We need the nut that advances the specimen of a microtome, in steps of 0.5 µm or finer. An alloy steel spindle, M8 x 0.5, turns in it and moves it by up to 28 mm.

The nut is fixed to the rear end of the feed cylinder, which has a 9 mm bore for the spindle and two M3 threads 21 mm apart. Cylinder and nut travel together in a 32 mm honed barrel; the cylinder does the guiding.

A second nut floats 1.5 mm behind. It rides on two 4 mm shoulder screws, whose M3 threads, 7 mm long, are held in this nut. They stand 23 mm apart, square to the cylinder's threads. Springs under their heads draw this nut rearward with 70 N in all. The cut can push the same way with up to 50 N.

Everything runs in grease at 10 to 40 °C. Plan for 300 a year.

The thread sets the section's thickness, so it must wear slowly while always pressed on one flank. Tin bronze runs well on a steel spindle, and a plain round nut is turned, tapped and parted from bar.

Springs and cut together give 70 + 50 = 120 N. A length of 8 mm holds 16 turns of thread, so the flanks carry 120/(π × 7.7 × 0.27 × 16) = 1.15 MPa. The same length takes the whole 7 mm thread of the shoulder screws.

The outside is 30 mm. That leaves 1 mm all round in the barrel, so the nut cannot rub there and disturb the cylinder's guidance.

Two countersunk M3 screws hold it on the cylinder. Ordinary cap heads would stand 3 mm proud and strike the second nut, which is only 1.5 mm away. The shoulder screws' threads lie on the other diameter, clear of these heads.

The model, in CadQuery:

```python
"""Feed nut."""

import cadquery as cq

SIDES = (-1, 1)
CLEAR = {3: 3.4, 4: 4.5, 5: 5.5, 6: 6.6}  # ISO 273 medium
NUT_D = 30
NUT_L = 8
NUT_SCREWS, BRACE_SCREWS = [(s * 10.5, 0) for s in SIDES], [(0, s * 11.5) for s in SIDES]


def ring(bore, outside, length):
    return cq.Workplane("XY").circle(outside / 2).circle(bore / 2).extrude(length)


def countersink(body, places, d, head=2.24):
    return body.faces(">Z").workplane().pushPoints(places).cskHole(CLEAR[d], head * d, 90)


nut = ring(8, NUT_D, NUT_L)
nut = countersink(nut, NUT_SCREWS, 3)
nut = nut.faces(">Z").workplane(origin=(0, 0, NUT_L)).pushPoints(BRACE_SCREWS).hole(3)

result = nut
```
